- Two of these set the angle between the halves of a robot tool changer and carry its torsion: up to 8.3 kN sideways on each.
- Held in a hardened flange: 10 mm H5 hole, 8 mm deep, then an M6 thread through to 16 mm.
- Enters a hardened ring that stops 0.2 mm above the flange: 10 mm H5 hole, 21 mm long, with a 0.5 mm chamfer. The second pin's hole is 0.2 mm longer along the radius, so that the two can't bind.
- The tool may arrive 0.5° turned; the pins stand 66.5 mm from the axis. A 27 mm nose centres the tool to 0.1 mm and must enter well before the pins.
- Play in the ring, in the direction of turning, at most 0.025 mm.
- A worn pin is changed from the front, with the flange in place.
- 600 a year; dust and oil mist.

Half a degree at 66.5 mm is 0.6 mm, plus 0.1 mm of offset. The tip therefore tapers to 7.5 mm, which gives 1.25 mm of room all round in the 10 mm hole.

The pin stands 18 mm high, so the nose leads by 9 mm. Its first 7 mm are a cylindrical land of 9.99 mm, ground to h5, for 0.010 to 0.022 mm of play. The same diameter runs on down into the flange, so no step weakens the loaded section: 8.3 kN over 78 mm² is about 105 MPa of shear. Bending asks more: the load acts about halfway up the land, some 5 mm from the most strained section just inside the flange, and 8.3 kN × 5 mm over 98 mm³ is about 420 MPa. Hardened 420 yields above 1300 MPa, so the pin holds.

An M6 stud, 7.5 mm long, pulls the pin down on its shoulder, with a 4.6 mm relief where the thread ends. A 4 mm hexagon socket in the tip lets it unscrew from the front; the socket and its pilot hole end above the land.

Material is 420 stainless steel, turned, threaded and broached soft, then hardened through and ground.

CAD program (build123d, mm):

```python
"""Guide pin."""

import math
from build123d import *

def tan(degrees):
    return math.tan(math.radians(degrees))


M6 = (6, 1, 5)
DRILL_POINT = 140
ROOT = 0.5  # chamfer round the shoulder, which clears the 0.5 mm radius at the floor of the flange's hole
PIN_D, PIN_PLAY, PIN_H, PIN_LAND, PIN_TIP_D, PIN_TIP_ROUND = 10, 0.01, 18, 7, 7.5, 1
PIN_KEY, PIN_KEY_DEPTH, PIN_PILOT_D, PIN_PILOT_DEPTH = 4, 4, 4.1, 5.5
PIN_SEAT, PIN_STUD_L, PIN_RELIEF_D, PIN_RELIEF_W = 8, 7.5, 4.6, 1.5  # M6


def half_section(*points):
    """Half of a turned section through (radius, z) corners; a third number rounds that corner."""
    with BuildSketch() as section:
        with BuildLine():
            Polyline(*[p[:2] for p in points], close=True)
        make_face()
        for r, z, radius in (p for p in points if len(p) == 3):
            fillet(section.vertices().sort_by_distance((r, z))[0], radius)
    return Plane.XZ * section.sketch


def point_length(d, point=DRILL_POINT):
    return d / 2 / tan(point / 2)


def hole(*steps, mouth=0, point=180, root=0):
    """The room of a stepped hole that goes down from z = 0; steps: (diameter, depth)."""
    first = steps[0][0] / 2
    points, top = [(0, 0), (first + mouth, 0)], mouth
    for d, depth in steps:
        points += [(d / 2, -top), (d / 2, -depth)]
        top = depth
    points.append((0, -top - round(point_length(steps[-1][0], point), 3)))
    if root:
        points[3] += (root,)
    with BuildPart() as room:
        revolve(half_section(*dict.fromkeys(points)), Axis.Z)
    return room.part


def cut(room, places):
    with Locations(*places):
        add(room, mode=Mode.SUBTRACT)


r, stud, relief = (PIN_D - PIN_PLAY) / 2, M6[0] / 2, PIN_RELIEF_D / 2
end, neck = -PIN_SEAT - PIN_STUD_L, -PIN_SEAT - PIN_RELIEF_W
with BuildPart() as pin:
    revolve(half_section(
        (0, end), (relief, end), (stud, end + stud - relief), (stud, neck), (relief, neck), (relief, -PIN_SEAT),
        (r - ROOT, -PIN_SEAT), (r, ROOT - PIN_SEAT), (r, PIN_LAND), (PIN_TIP_D / 2, PIN_H, PIN_TIP_ROUND), (0, PIN_H)), Axis.Z)
    cut(hole((PIN_PILOT_D, PIN_PILOT_DEPTH), point=DRILL_POINT), [Pos(0, 0, PIN_H)])
    with BuildSketch(Plane.XY.offset(PIN_H)):  # a worn pin unscrews from the front
        RegularPolygon(PIN_KEY / 2, 6, major_radius=False)
    extrude(amount=-PIN_KEY_DEPTH, mode=Mode.SUBTRACT)

result = pin.part
```
